Each wing of our glider slides onto a ground, anodised joiner tube of 49.9 mm diameter. This part is the socket inside the wing. Distances are from the aircraft's centre line, along the tube:
- the socket's mouth is at 130.6 mm;
- the joiner ends at 570 mm;
- an 8 mm shoulder screw crosses tube and socket vertically at 535 mm.

The spar's face runs parallel to the tube, 31.5 mm behind its axis. Ribs and packing pieces will be shaped to the socket's outside.

At the worst pull the joiner presses with 3.4 kN near its end and 2 kN near the mouth. The wing goes on and off at every outing, in the field, and its tip is 2.6 m from the root. Six are needed a year.

The socket needs a straight, hard-wearing bore that a person can find with a wing in both hands. Drawn 6061 tube, sawn, honed and anodised, gives that without machining from solid.

The bore is 50 mm H8, so the joiner has about 0.1 mm of play: enough to slide, and only about 1.1 mm of movement at the tip, from its lowest place to its highest. The wall is 2 mm. That makes 54 mm outside and leaves 4.5 mm to the spar's face for packing. Ribs and packing back the tube along its length, so the wall spreads the load and needn't carry it alone.

Length is 446 mm, which runs 6.6 mm past the joiner's end and keeps that end's pressure inside the tube. Both mouths have a 1 mm internal chamfer as a lead-in. One 8.2 mm hole through both walls, 41.6 mm from the outer end, passes the screw.

The part in CadQuery (millimetres):

```python
"""Wing sleeve. It lies along y about its own middle, which is 353.6 mm from the aircraft's centre line; its outer end is toward +y, and z is up."""

import cadquery as cq

LEAD_IN = 0.5
ROOT_Y = 130
SLEEVE_D = 54
SLEEVE_WALL = 2
SLEEVE_LENGTH = 446
WING_BOLT_Y = 535
WING_BOLT_HOLE = 8.2
ROOT_GAP = 0.6

SLEEVE_Y = ROOT_Y + ROOT_GAP + SLEEVE_LENGTH / 2
d = SLEEVE_D
wall = SLEEVE_WALL
length = SLEEVE_LENGTH
holes = (WING_BOLT_Y - SLEEVE_Y,)

tube = (
    cq.Workplane("XZ")
    .workplane(offset=-length / 2)
    .circle(d / 2)
    .circle(d / 2 - wall)
    .extrude(length)
    .edges("%CIRCLE")
    .edges(cq.selectors.RadiusNthSelector(0))
    .chamfer(2 * LEAD_IN)
)
bolt_holes = (
    cq.Workplane("XY")
    .pushPoints([(0, y) for y in holes])
    .circle(WING_BOLT_HOLE / 2)
    .extrude(d, both=True)
)

result = tube.cut(bolt_holes)
```
